- Holds a decorative wheel disc on a hub, so that it pulls off by hand for a tyre change and snaps back on.
- Datum: the hub's flat outer face, heights measured outward.
- Hub: a round boss, 42 mm across and 8.5 mm high, with a groove 40 mm across from 1 to 4 mm high.
- Disc: thin ASA. The flat inside of its raised centre lies 9.5 mm above the datum and is about 100 mm across. The part is fixed there and must also centre the disc.
- Loads: a push or pull by hand of a few tens of newtons, and the shaking of a wheel on paving.
- Outdoors, wet and gritty.
- 240 a year.

Snap fingers that stood up along the boss would have less than 9 mm to bend in. I run them round the boss instead: six fingers, each 40° of arc or about 15 mm long, 5 mm high and 2 mm thick.

A barb at each free end reaches 0.5 mm into the groove. The barb is 10° long, and all of it must clear the boss, also its end nearer the finger's root, some 11.7 mm from there. Bending the finger by that much over 11.7 mm strains it by 1.5 × 2 × 0.5/11.7² = 1.1%, which PA12 takes repeatedly. The barb's front is shallower than its back, so the disc goes on more easily than it comes off.

The solid posts between the fingers clear the boss by 0.25 mm and centre the disc. A 66 mm flange, 1.4 mm thick, gives the glue its area.

Powder printing makes the slots without a tool. The flange lies down in the build, so the fingers bend in the plane of the layers and not across them.

CAD program (CadQuery, mm):

```python
"""Disc clip."""

import cadquery as cq

RIM_HALF = 23
FLANGE_T = 3
HUB_FACE = RIM_HALF + FLANGE_T
DOME_H = 9.5
CLIP_FLANGE_D, CLIP_FLANGE_T, CLIP_WALL, CLIP_PLAY, CLIP_MOUTH = 66, 1.4, 2, 0.25, 26.6
CLIP_FINGERS, CLIP_FINGER_H, CLIP_SLOT, CLIP_BARB, CLIP_BARB_Z = 6, 5, 2, 0.5, (28.4, 29.6)
CLIP_FINGER_SPAN, CLIP_BARB_SPAN, CLIP_GAP_SPAN = 40, 10, 3  # degrees round the boss
BOSS_D = 42
CLIP_GROOVE_Z = (27, 30)


def section(*corners):
    """A half section of (radius, z) corners, to revolve about z."""
    return cq.Workplane("XZ").polyline(corners).close()


def make_disc_clip():
    """Bonded under the disc's raised centre. Six fingers run round the hub's boss and snap into its groove; the posts between them centre the disc.
    z runs outward from the middle of the tyre; the hub's flat outer face is at z = 26."""
    boss, top, slot = BOSS_D / 2, HUB_FACE + DOME_H, CLIP_MOUTH + CLIP_FINGER_H
    bore, outer, tip, under = boss + CLIP_PLAY, boss + CLIP_PLAY + CLIP_WALL, boss - CLIP_BARB, top - CLIP_FLANGE_T
    heel = CLIP_GROOVE_Z[1] + (CLIP_GROOVE_Z[1] - CLIP_BARB_Z[1]) * CLIP_PLAY / CLIP_BARB  # the barb's back bears on the groove's edge
    axis = (0, 0, 0), (0, 1, 0)
    slot_end = (
        cq.Workplane("YZ", origin=(boss, 0, slot + CLIP_SLOT / 2))
        .circle(CLIP_SLOT / 2)
        .extrude(outer + 1 - boss)
        .rotate((0, 0, 0), (0, 0, 1), CLIP_GAP_SPAN + CLIP_FINGER_SPAN)
    )
    relief = (
        section((boss, slot), (outer + 1, slot), (outer + 1, slot + CLIP_SLOT), (boss, slot + CLIP_SLOT))
        .revolve(CLIP_GAP_SPAN + CLIP_FINGER_SPAN, *axis)
        .union(section((boss, HUB_FACE), (outer + 1, HUB_FACE), (outer + 1, slot), (boss, slot)).revolve(CLIP_GAP_SPAN, *axis))
        .union(slot_end)
    )
    barb = section((bore, CLIP_MOUTH), (bore, heel), (tip, CLIP_BARB_Z[1]), (tip, CLIP_BARB_Z[0])).revolve(CLIP_BARB_SPAN, *axis)
    clip = section(
        (bore, CLIP_MOUTH), (outer, CLIP_MOUTH), (outer, under), (CLIP_FLANGE_D / 2, under), (CLIP_FLANGE_D / 2, top), (bore, top)
    ).revolve(360, *axis)
    angles = [i * 360 / CLIP_FINGERS for i in range(CLIP_FINGERS)]
    for angle in angles:
        clip = clip.cut(relief.rotate((0, 0, 0), (0, 0, 1), angle))
    for angle in angles:
        clip = clip.union(barb.rotate((0, 0, 0), (0, 0, 1), CLIP_GAP_SPAN + angle))
    return clip


result = make_disc_clip()
```
